In a robot joint the hub has a coned collar that runs between two identical rings. They are its only output bearing. Lengths are from the collar's middle plane.

- Collar: 72 mm at its root, 80 mm at its rim, 5 mm thick at the root. Both flanks slope by 20°.
- The rings sit in a plastic housing with a bore of 83 mm. One backs on its floor, the other on a wave spring of 140 N, each 4 mm from the middle plane. The spring lies flat after a further 0.2 mm.
- The spring must be able to take up wear.
- Load: 25 N m of tilting, at 45°/s.
- It runs dry for life, between 0 and 40 °C, against hard-anodised aluminium.
- Two in each of four joints: 800 a year.

Dry running on anodised aluminium calls for a sliding plastic. I take acetal, turned from tube in one set-up, so that cone and outside run true to each other.

The section is an angle. Its coned face matches the 20° flank and so carries both end thrust and side load. A skirt reaches over the collar's rim. Tilting by 25 N m loads the cone with about 5.5 N/mm at the worst point. Over 3.8 mm of width that is 1.4 MPa, at only 0.03 m/s. The spring holds the hub square only up to about 5 N m, which is 140 N at 38 mm. Beyond that the hub tips until the spring lies flat, 0.2 mm on, and backs its ring like a floor.

The ring begins 0.25 mm from the middle plane, so 0.5 mm stays open between the pair. Without that gap they would meet, and the spring could not follow the wear.

The outside is 82.96 mm, a close sliding fit in its bore. The skirt has 0.2 mm of room on the collar's diameter. Acetal shrinks more than aluminium, by about 0.14 mm here over 20 °C of cooling, and must not seize. The bore of 72.4 mm clears the hub.

CAD program (CadQuery, mm):

```python
"""Large slide ring."""

import math
import cadquery as cq

hub_d = 72
collar_d, collar = 80, 5
slide = 1.5
FLANK = 20
SLIDE_GAP = 0.5
COLLAR_PLAY = 0.2
PILOT = 0.04


def collar_half(d):
    """Half the thickness of the coned collar at a diameter."""
    return collar / 2 - (d - hub_d) / 2 * math.tan(math.radians(FLANK))


def slide_ring_profile():
    """A coned angle that takes half of the collar; z = 0 is the middle of the collar."""
    outer, skirt, bore, back = collar_d + 2 * slide - PILOT, collar_d + COLLAR_PLAY, hub_d + 0.4, collar / 2 + slide
    return [(skirt, SLIDE_GAP / 2), (outer, SLIDE_GAP / 2), (outer, back), (bore, back), (bore, collar_half(bore)), (skirt, collar_half(skirt))]


ring = (
    cq.Workplane("XZ")
    .polyline([(d / 2, z) for d, z in slide_ring_profile()])
    .close()
    .revolve(360, (0, 0), (0, 1))
)

result = ring
```
